This body joins a robot's forearm to its tool drive and is kept level by a rod. Datum is the pitch axis: x forward, y up, z sideways. The forearm's tip, z ±65 and up to 84 mm in radius, swings −105° to +24° between two 68 × 38 roller bearings starting 9 mm outside it; one must float 1 mm each way. At x 250 a reducer hangs from y −94 (pilot 140, twelve M8 on 160) and a servo stands on y −9 (pilot 110, four M8 on 145, 165 across corners). The rod's 40 mm pin, held by an M16 screw, starts at x 270, y 200, z −186 and carries 4.5 kN. Also attached are an M12×1 sensor at x 74, z −110, a connector box on the +z side at x 215, and an M8 hose clamp at x 160, y 35, z −146. Each bearing is held by a cap with a 2 mm spigot and four M5 screws on 82; the gear cavity takes two M10×1 grease plugs, and a 6 mm pin in the neck zeroes the tool drive. Tool and load weigh 100 kg; 60 housings a year.

Bearings, gear, motor and rod must keep their places to each other, so one A356 sand casting holds them all. At 60 a year a pattern pays, and welding would distort the seats.

One core forms the fork's gap, the gear cavity and the motor's well. The gap is 138 mm wide, 4 mm clear of the tip on each side. The cheeks are about 45 mm thick, enough for bearing, shoulder and cap. One seat is 2 mm longer and gives the float.

Round the motor stands a cup of 114 mm outer radius with walls of about 22 mm. Below it the neck narrows to 93 mm radius, just wider than the reducer's flange.

The lug for the rod's pin rises on the −z side, clear of the motor, on a web that spreads into the cup. Holes through that web hold the casting for machining. The machined faces have 3 mm of stock, the end face at the floating bearing 2 mm, and all seats are milled.

CAD program (build123d, mm):

```python
"""Wrist housing."""

import math
from collections import namedtuple
from functools import cache
from build123d import *

TOOL = (250, -160)  # flange face from the wrist pivot
FRONT_PIN = (270, 200)  # the rod's pin from the wrist pivot
DRAFT = 1.5  # degrees
STOCK = 3  # on machined faces
LEAD = 1  # lead-in chamfer of seats
PILOT_PLAY = 0.02  # the middle of H7, round the pilots of motors and reducers
CLAMP_HOLE = 7  # for the screws that hold a casting on the router's table
Motor = namedtuple("Motor", "flange corner plate body long cap cap_long spigot pcd screw shaft shaft_long key bore gap stack pilot o_ring")
WRIST_MOTOR = Motor(130, 165, 12, 120, 135, 84, 35, 110, 145, 8, 22, 40, (6, 6, 25), 106, 64, (42, 82), 6, 120)
Reducer = namedtuple("Reducer", "flange thick spigot top barrel low out neck drop race pins hollow pcd count screw out_pcd out_count out_screw")
WRIST_REDUCER = Reducer(176, 20, 140, 28, 138, 28, 118, 118, 38, 10, 118, 0, 160, 12, 8, 78, 6, 10)
CORD = 3
FACE_GROOVE = (21, 2.4)
Pivot = namedtuple("Pivot", "bore outer wide collar shoulder eye pilot screw screw_long cap_pcd cap_high")
ROD_PIVOT = Pivot(40, 68, 38, 52, 60, 96, 20, 16, 100, 82, 22)
EYE_GAP = 4
COLLAR_H = 9
WASHER_T = 6
CAP_SPIGOT = 2
CAP_SCREW = (5, 35)
END_FLOAT = 1  # each way, of the second bearing on the pitch axis
ZERO_PIN_D = 6
TRUNNION_CORE = 62
TIP_R, TIP_HALF = 56, 65
SENSOR_R = 74
WRIST_LUG_FACE, WRIST_LUG_BACK = -186, -112
CUP_R, CUP_WALL, CUP_LOW, CUP_HIGH, NECK_R = 114, 16, -55, 65, 93
FLANGE_PLATE_T = 28
WRIST_SEAT = TOOL[1] + FLANGE_PLATE_T + WRIST_REDUCER.drop
WRIST_MOTOR_RISE = 85
GREASE_Y = -44  # filler and drain of the gear cavity
TOOL_BOX, TOOL_BOX_X = (90, 64, 45), 215  # connector box on the near cheek
WRIST_LOOP_Z = -146
LOOP_BOSS_R = 18
WRIST_LOOP_END = (160, 35)
WRIST_LOOP_HEADINGS = (-45, -8, 70)
SLOPE = math.tan(math.radians(DRAFT))
UPRIGHT = Rot(-90, 0, 0)  # +Z to +Y
FAR = Rot(180, 0, 0)  # +Z to -Z
ALONG = Rot(0, 90, 0)  # +Z to +X
PITCH = {3: 0.5, 4: 0.7, 5: 0.8, 6: 1, 8: 1.25, 10: 1.5, 12: 1.75, 16: 2, 20: 2.5, 24: 3}
Seat = namedtuple("Seat", "place d floor top rough mouth island", defaults=(0, None, 0))
Bore = namedtuple("Bore", "place d depth tap thread pitch reamed sink", defaults=(0, 0, 0, False, 0))


def polar(r, angle):
    return r * math.cos(math.radians(angle)), r * math.sin(math.radians(angle))


def circle_of(pcd, count, z=0, start=None):
    """Places on a pitch circle, the first half a step from +X."""
    return [Pos(*polar(pcd / 2, (180 / count if start is None else start) + k * 360 / count), z) for k in range(count)]


def tapped(place, d, thread, pitch=None):
    pitch = pitch or PITCH[d]
    return Bore(place, round(d - pitch + 0.001, 1), thread + 3 * pitch, d, thread, pitch)


def turned(outline):
    """A solid of revolution about Z from (radius, z) corners."""
    with BuildPart() as piece:
        with BuildSketch(Plane.XZ):
            Polygon(*outline, align=None)
        revolve(axis=Axis.Z)
    return piece.part


def seat_cutter(s):
    r = s.d / 2
    side = [(r, s.top)] if s.mouth is None else [(r, s.mouth - LEAD), (r + LEAD, s.mouth), (r + LEAD, s.top)]
    return s.place * turned([(s.island / 2, s.floor), (r, s.floor), *side, (s.island / 2, s.top)])


def bore_cutter(b):
    r, tip = b.d / 2, b.d / 2 / math.tan(math.radians(59))
    mouth = [(b.tap / 2, 0.5), (b.tap / 2, -b.thread), (r, -b.thread)] if b.tap else [(b.sink / 2 + 0.5, 0.5), (r, r - b.sink / 2)] if b.sink else [(r, 0.5)]
    return b.place * turned([(0, 0.5), *mouth, (r, -b.depth), (0, -b.depth - tip)])


def machine(seats=(), bores=()):
    """Takes seats and holes out of the part that is being built."""
    for seat in seats:
        add(seat_cutter(seat), mode=Mode.SUBTRACT)
    if bores:
        add([bore_cutter(b) for b in bores], mode=Mode.SUBTRACT)


def belt(circles, inset=0, z=0):
    """The outline that a belt takes round circles (x, y, r), anticlockwise; a negative r is a hollow corner."""
    circles = [(x, y, r - inset) for x, y, r in circles]
    pairs = list(zip(circles, circles[1:] + circles[:1]))
    out = [math.atan2(b[1] - a[1], b[0] - a[0]) - math.acos((a[2] - b[2]) / math.dist(a[:2], b[:2])) for a, b in pairs]
    on = lambda c, t: (c[0] + c[2] * math.cos(t), c[1] + c[2] * math.sin(t), z)
    edges = []
    for (a, b), t, u in zip(pairs, out, out[1:] + out[:1]):
        edges.append(Edge.make_line(on(a, t), on(b, t)))
        if b[2]:
            sweep = (u - t) % math.tau - (math.tau if b[2] < 0 else 0)
            edges.append(Edge.make_three_point_arc(on(b, t), on(b, t + sweep / 2), on(b, u)))
    return Wire(edges)


def slab(circles, z0, z1, mid, edge=0):
    """A belt outline from z0 to z1, drafted both ways from the parting at mid, its free faces rounded by edge."""
    mid = min(max(mid, z0), z1)
    solid = Solid.make_loft([belt(circles, SLOPE * abs(z - mid), z) for z in sorted({z0, mid, z1})], ruled=True)
    ends = [e for e in solid.edges() if any(z != mid and abs(e.bounding_box().min.Z - z) + abs(e.bounding_box().max.Z - z) < 0.01 for z in (z0, z1))]
    return solid.fillet(edge, ends) if edge else solid


def block(x0, x1, y0, y1, r):
    return [(x0 + r, y0 + r, r), (x1 - r, y0 + r, r), (x1 - r, y1 - r, r), (x0 + r, y1 - r, r)]


def boss(at, r, z0, z1, mid, edge=0):
    """A round boss along Z, drafted both ways from the parting at mid."""
    mid = min(max(mid, z0), z1)
    with BuildPart() as piece:
        with BuildSketch(Plane.XZ) as half:
            Polygon((0, z0), *[(r - SLOPE * abs(z - mid), z) for z in sorted({z0, mid, z1})], (0, z1), align=None)
            if edge:
                fillet([v for v in half.vertices() if v.X > 1 and abs(v.Y - mid) > 0.01], edge)
        revolve(axis=Axis.Z)
    return Pos(*at) * piece.part


def eye_top(p):
    return COLLAR_H + p.wide + CAP_SPIGOT


def eye_seats(place, p=ROD_PIVOT, rough=0, play=0):
    """An eye's faced end, bearing seat and shoulder; place is the lug's face, and play lets the outer ring float each way."""
    top = eye_top(p) + play
    return [Seat(place, p.eye + 14, top, top + STOCK + 1 - play, rough), Seat(place, p.outer, COLLAR_H - play, top + 0.5, rough, top), Seat(place, p.shoulder, EYE_GAP - 0.5, COLLAR_H - play, rough)]


def eye_bores(place, p=ROD_PIVOT, play=0):
    return [tapped(place * at, CAP_SCREW[0], 15) for at in circle_of(p.cap_pcd, 4, eye_top(p) + play)]


def lug_seats(place, p=ROD_PIVOT, face=None):
    return [Seat(place, face or p.eye + 14, 0, STOCK + 1), Seat(place, p.bore, -p.pilot, 0.5, 0, 0)]


def lug_recess(place, p=ROD_PIVOT):
    """Cast in where the pin's pilot is bored later."""
    return place * boss((0, 0), p.bore / 2 - STOCK + 0.5, STOCK - p.pilot, STOCK + 6, STOCK + 6, 3)


def lug_bores(place, p=ROD_PIVOT):
    return [tapped(place * Pos(0, 0, -p.pilot), p.screw, p.screw_long - COLLAR_H - p.wide - WASHER_T - p.pilot + 3)]


def motor_places(m, z=0):
    return circle_of(m.pcd, 4, z)


def motor_seats(place, m, deep, rough):
    """The O-ring's groove and the pilot's bore; under this motor the groove reaches in to the pilot."""
    outer, (wide, low) = m.o_ring + 2 * CORD, FACE_GROOVE
    land = outer - 2 * wide > m.spigot
    return [Seat(place, outer, -low, 0.5, island=outer - 2 * wide) if land else Seat(place, outer, -low, 0.5, rough),
            Seat(place, m.spigot + PILOT_PLAY, -deep, 0.5, rough, 0 if land else -low)]


def case_places(r, z=0):
    return circle_of(r.pcd, r.count, z)


def loom_bore(place):
    return tapped(place, 8, 14)


def zero_hole(place, r):
    return Bore(place * Rot(0, 0, 60) * Pos(r, 0) * ALONG, ZERO_PIN_D, 10, reamed=True)


WALL_T = eye_top(ROD_PIVOT) - EYE_GAP + STOCK


def cored_eye(place):
    """Cast in where a pivot's bearing seat and shoulder are bored later."""
    return place * turned([(0, 0), (27.3, 0), (27.6, COLLAR_H + 2), (TRUNNION_CORE / 2, COLLAR_H + 2), (TRUNNION_CORE / 2 + 1, WALL_T + 10), (0, WALL_T + 10)])


WRIST_EYES = [Pos(0, 0, TIP_HALF), Pos(0, 0, -TIP_HALF) * FAR]
WRIST_LUG = Pos(*FRONT_PIN, WRIST_LUG_FACE) * FAR
WRIST_REDUCER_AT = Pos(TOOL[0], WRIST_SEAT) * UPRIGHT
WRIST_MOTOR_AT = WRIST_REDUCER_AT * Pos(0, 0, WRIST_MOTOR_RISE)
TOOL_BOX_AT = Pos(TOOL_BOX_X, 0, CUP_R + 4)
TOOL_BOX_SCREWS = [Pos(way * (TOOL_BOX[0] / 2 + 8), 0) for way in (-1, 1)]
WRIST_PLUGS = [Pos(TOOL[0], GREASE_Y) * Rot(0, angle, 0) * Pos(r, 0) * ALONG for angle, r in ((75, CUP_R), (180, CUP_R + 6))]
CHEEK_IN, CHEEK_OUT = TIP_HALF + EYE_GAP, TIP_HALF + eye_top(ROD_PIVOT)
SENSOR_AT = Pos(SENSOR_R, 0, 4 - CUP_R) * FAR
WRIST_LOOM = Pos(*WRIST_LOOP_END, WRIST_LOOP_Z) * Rot(0, 0, WRIST_LOOP_HEADINGS[2]) * FAR


@cache
def wrist_body():
    with BuildPart() as wrist:
        add(Pos(TOOL[0], 0) * UPRIGHT * turned([(0, WRIST_SEAT - STOCK), (NECK_R, WRIST_SEAT - STOCK), (NECK_R + 2, CUP_LOW - 12), (CUP_R, CUP_LOW), (CUP_R, CUP_HIGH), (0, CUP_HIGH + 3)]))
        add(slab([(0, 0, TIP_R), (TOOL[0] - 24, CUP_LOW + 22, 18), (TOOL[0] - 24, CUP_HIGH - 22, 18)], -CUP_R + 4, CUP_R - 4, 0, 4))
        add(boss((0, 0), TIP_R + 4, -CHEEK_OUT - STOCK, CHEEK_OUT + STOCK, 0, 2))
        add(slab([(120, 10, 22), (245, 10, 22), (*FRONT_PIN, 40)], -CUP_R - 14, -CUP_R + 16, -CUP_R + 16, 4))
        add(boss(FRONT_PIN, ROD_PIVOT.eye / 2 + 1, WRIST_LUG_FACE - STOCK, WRIST_LUG_BACK, WRIST_LUG_BACK + 10, 0))
        add(boss(WRIST_LOOP_END, LOOP_BOSS_R, WRIST_LOOP_Z, -CUP_R, 0, 3))
        add(slab(block(TOOL_BOX_X - 66, TOOL_BOX_X + 66, -36, 36, 10), CUP_R - 18, CUP_R + 4, 0))
        add([lug_recess(WRIST_LUG), boss(FRONT_PIN, 30, WRIST_LUG_BACK - 8, -80, -80, 5), *[cored_eye(eye) for eye in WRIST_EYES]], mode=Mode.SUBTRACT)
    return wrist.part


@cache
def wrist_rooms():
    """One core: the fork's gap, the motor's well and the gear cavity."""
    floor, r = WRIST_SEAT + WRIST_MOTOR_RISE, WRIST_REDUCER.spigot / 2 - STOCK
    with BuildPart() as room:
        add(Pos(TOOL[0], 0) * UPRIGHT * turned([(0, WRIST_SEAT - 40), (r, WRIST_SEAT - 40), (r - 4, floor - 26), (48, floor - 24), (48, floor + STOCK), (CUP_R - CUP_WALL - 8, floor + STOCK),
                                                 (CUP_R - CUP_WALL - 6, CUP_HIGH + 10), (0, CUP_HIGH + 10)]))
        with BuildSketch(Plane.XY.offset(-CHEEK_IN)):
            Polygon((-90, -90), (TOOL[0] - CUP_R - 6, -90), (TOOL[0] - CUP_R - 6, floor + STOCK + 6), (TOOL[0] - 30, floor + STOCK + 6), (TOOL[0] - 30, 100), (-90, 100), align=None)
        extrude(amount=2 * CHEEK_IN)
    return [room.part]


WRIST_SEATS = [Seat(WRIST_REDUCER_AT * FAR, 2 * NECK_R + 6, 0, STOCK + 1, 130), Seat(WRIST_REDUCER_AT * FAR, WRIST_REDUCER.spigot + PILOT_PLAY, -WRIST_REDUCER.top - 2, 1, 126, 0),
               Seat(WRIST_MOTOR_AT, WRIST_MOTOR.corner + 7, 0, STOCK + 1, 96), *motor_seats(WRIST_MOTOR_AT, WRIST_MOTOR, 28, 96),
               *[s for eye, play in zip(WRIST_EYES, (0, END_FLOAT)) for s in eye_seats(eye, rough=TRUNNION_CORE, play=play)], *lug_seats(WRIST_LUG)]
WRIST_CLAMPS = [Bore(Pos(x, y, 17 - CUP_R), CLAMP_HOLE, 32) for x, y in ((180, 88), (268, 88), (215, 135), (275, 130))]
WRIST_BORES = [*[tapped(WRIST_REDUCER_AT * FAR * p, 8, 18) for p in case_places(WRIST_REDUCER)], *[tapped(WRIST_MOTOR_AT * p, 8, 16) for p in motor_places(WRIST_MOTOR)],
               *[b for eye, play in zip(WRIST_EYES, (0, END_FLOAT)) for b in eye_bores(eye, play=play)], *lug_bores(WRIST_LUG), tapped(SENSOR_AT, 12, CUP_R - CHEEK_IN - 1, 1),
               zero_hole(Pos(TOOL[0], WRIST_SEAT + 10) * UPRIGHT, NECK_R + 1), *[tapped(TOOL_BOX_AT * p, 6, 14) for p in TOOL_BOX_SCREWS], *[tapped(p, 10, 13, 1)._replace(depth=60) for p in WRIST_PLUGS],
               loom_bore(WRIST_LOOM)]


@cache
def make_wrist_housing():
    with BuildPart() as wrist:
        add(wrist_body())
        add(wrist_rooms(), mode=Mode.SUBTRACT)
        machine(WRIST_SEATS, WRIST_CLAMPS + WRIST_BORES)
    return wrist.part


result = make_wrist_housing()
```
